The stator of a brushless motor is a stack of identical sheets, 26.3 mm long, in which the field alternates at 417 Hz. We need one sheet.

- Case: the stack is bonded into an 85.08 mm bore. A 4 mm pin in the case, at 90° from the leads, stands with its inner side 42.05 mm from the axis and sets the stack's angle.
- Rotor: 54 mm across, 20 poles, with an air gap of 0.5 mm.
- Winding: 18 coils, one on each tooth, of 22 turns of two 0.71 mm wires. The winding needle is 1.6 mm wide and enters from the bore. A slot's middle faces the leads at 0°.
- Slot lining: film 0.25 mm thick, with 0.05 mm of play.
- The sheets must be kept in line while they are stacked, and end up as one solid block.
- We build 800 stacks a year.

A stack takes 73 sheets, so 800 stacks need 58,400 a year. At that number a progressive die pays, and it repeats the bore and slots on every sheet. I choose 0.35 mm electrical steel, because eddy loss grows with the square of the thickness and 0.5 mm would double it. The strip comes with bonding varnish on both faces; 73 sheets baked together give 26.3 mm, 97% of it steel.

The sheet is 85 mm outside and 55 mm inside. Teeth 3.8 mm wide leave slots of about 90 mm², in which the two coil sides put 35 mm² of copper beside the film. The slot's mouth is 2 mm, so the needle passes. Behind each slot 2.8 to 3.1 mm of steel carries the flux round.

Three grooves on the rim, 2.7 mm wide and 0.5 mm deep, line the sheets up, and the one at 90° takes the pin. Each lies behind a tooth, where the ring has steel to spare. Slot corners are rounded to 0.2 mm.

The model, in build123d:

```python
"""Lamination."""

from math import cos, radians, sin
from build123d import *

STACK_D = 85
STACK_BORE = 55
SHEET = 0.35
TEETH, TOOTH_W = 18, 3.8
HALF_PITCH = 180 / TEETH  # a slot lies on x, the first tooth this far round
SHOE_AT, SLOT_BOTTOM = 28.2, 39.4  # back of a tooth's shoe and a slot's bottom, from the axis
SLOT_MOUTH, SLOT_CORNER = 2, 0.2  # the mouth lets the winding needle in
KEY_W, KEY_DEPTH, KEYS, KEY_ANGLE = 2.7, 0.5, 3, 90  # grooves that line the sheets up; the first takes the case's pin
FROM_LEFT = (Align.MIN, Align.CENTER)


def slot_side(inset=0):
    """Half a slot's outline from its mouth to its bottom, inset from the steel: along shoe and tooth."""
    c, s = cos(radians(HALF_PITCH)), sin(radians(HALF_PITCH))
    shoe, flank = SHOE_AT + inset, TOOTH_W / 2 + inset
    root = (SLOT_BOTTOM - inset - flank * s) / c
    return [((shoe - SLOT_MOUTH / 2 * s) / c, SLOT_MOUTH / 2), *((u * c + flank * s, u * s - flank * c) for u in (shoe, root))]


def slot_outline(inset=0):
    side = slot_side(inset)
    return side + [(x, -y) for x, y in reversed(side)]


def slot_opening():
    """A slot with its mouth carried on into the bore."""
    inside = STACK_BORE / 2 - SLOT_MOUTH
    return [(inside, SLOT_MOUTH / 2), *slot_outline(), (inside, -SLOT_MOUTH / 2)]


with BuildSketch() as slot:
    Polygon(*reversed(slot_opening()), align=None)
    fillet(slot.vertices(), SLOT_CORNER)
with BuildPart() as lamination:
    with BuildSketch():
        Circle(STACK_D / 2)
        Circle(STACK_BORE / 2, mode=Mode.SUBTRACT)
        with PolarLocations(0, TEETH):
            add(slot.sketch, mode=Mode.SUBTRACT)
        with PolarLocations(STACK_D / 2 - KEY_DEPTH, KEYS, KEY_ANGLE):
            RectangleRounded(KEY_W, KEY_W, SLOT_CORNER, align=FROM_LEFT, mode=Mode.SUBTRACT)
    extrude(amount=SHEET)

result = lamination.part
```
